A thumb pressed down at the back of a robot vacuum should free its dust and water drawer, which otherwise locks by itself when pushed home. With y forward from the robot's centre and z up from the floor, the part slides 3.5 mm down in a polycarbonate shaft, x = ±17.6 and y = -154.5 to -140.9, under a roof at z = 62 to 64 that has a slot at x = ±8.3 and y = -153.9 to -149.2; the shaft's rear is open for the thumb at x = ±15.3 and z = 41.5 to 60, and the drawer's outer face has a radius of 158.6 mm. A 6 mm compression spring at y = -146.5 lifts it with about 4 N, the body's catch is 12 mm wide and hangs down to z = 64.4 with its front face at y = -154, somebody may lift the whole robot (28 N) by the drawer, and 100,000 are made a year.

It slides on polycarbonate for years without grease and may get wet, so it is moulded in acetal. The body is a hollow box 22 mm high with walls of about 1.8 mm. It has 0.2 mm of play on each side, and its height keeps it from tilting under an off-centre thumb.

The tooth is 16 mm wide and rises through the slot to z = 67. It overlaps the catch by 2.6 mm, so 3.5 mm of travel frees it with 0.9 mm to spare. Its rear face is nearly upright and holds. Its front slopes at about 44°, so the drawer presses the latch down as it goes in.

If the robot hangs on the drawer, 28 N acts about 3.7 mm above the tooth's 16 x 4.25 mm root, which gives 2 MPa.

A peg inside centres the spring. The thumb rest is hollowed, with a ledge at its foot to push on, and is flush with the drawer's face to within 0.6 mm.

The model, in FreeCAD:

```python
"""Latch."""

import math

import FreeCAD as App
import Part
from FreeCAD import Vector

RIB_DRAFT = 0.6
WALL = 2
BIN_R = 158.6
BIN_TOP = 64
LATCH_W = 35
LATCH_Y = (-154.4, -141)
LATCH_Z = 40
THUMB_W = 30
THUMB_Z = (45, 60)
LATCH_SPRING_Y = -146.5
TOOTH_Y = -153.65


def rect(x0, x1, y0, y1, z):
    return Part.makePolygon([Vector(x0, y0, z), Vector(x1, y0, z), Vector(x1, y1, z), Vector(x0, y1, z), Vector(x0, y0, z)])


def outline(x, *points):
    """A closed outline; an item [(y, z)] is the middle of an arc between its neighbours."""
    points = [[Vector(x, *p[0])] if isinstance(p, list) else Vector(x, *p) for p in points]
    edges = []
    for a, b, c in zip(points, points[1:] + points[:1], points[2:] + points[:2]):
        if isinstance(a, list):
            continue
        curve = Part.Arc(a, b[0], c) if isinstance(b, list) else Part.LineSegment(a, b)
        edges.append(curve.toShape())
    return Part.Face(Part.Wire(edges))


def prism(x0, x1, y0, y1, z0, z1, lean):
    """A block from z0 to z1 that narrows toward z1 by the draft angle."""
    d = abs(z1 - z0) * math.tan(math.radians(lean))
    return Part.makeLoft([rect(x0, x1, y0, y1, z0), rect(x0 + d, x1 - d, y0 + d, y1 - d, z1)], True, True)


ALONG_X = Vector(1, 0, 0)  # sketches in (y, z)

(y0, y1), top = LATCH_Y, BIN_TOP - WALL
latch = prism(-LATCH_W / 2 + 0.1, LATCH_W / 2 - 0.1, y0 + 0.1, y1 - 0.1, LATCH_Z, top, RIB_DRAFT)
latch = latch.cut(prism(-LATCH_W / 2 + 1.9, LATCH_W / 2 - 1.9, y0 + 1.9, y1 - 1.7, LATCH_Z, top - WALL, RIB_DRAFT))

spring_pin = Part.makeCone(4.2 / 2, 4.2 / 2 - 15 * math.tan(math.radians(RIB_DRAFT)), 15, Vector(0, LATCH_SPRING_Y, top - 1), Vector(0, 0, -1))

thumb = outline(
    -THUMB_W / 2 + 0.2,
    (y0 + 1, THUMB_Z[0]),
    (-BIN_R + 0.5, THUMB_Z[0]),
    (-BIN_R + 0.6, THUMB_Z[0] + 3.5),
    [(y0 - 0.9, THUMB_Z[0] + 6)],
    (y0 + 0.2, THUMB_Z[1] - 2),
    (y0 + 1, THUMB_Z[1] - 2),
).extrude(ALONG_X * (THUMB_W - 0.4))

# the tooth, ramped toward the front; it rises 0.4 in front of the body's catch
y = TOOTH_Y
tooth = outline(
    -8,
    (y, top - 1),
    (y + 0.05, BIN_TOP + 3),
    (y + 0.8, BIN_TOP + 3),
    (y + 4.2, BIN_TOP - 0.3),
    (y + 4.3, top - 1),
).extrude(ALONG_X * 16)

latch = latch.multiFuse([spring_pin, thumb, tooth]).removeSplitter()

result = latch
Part.show(result)
```
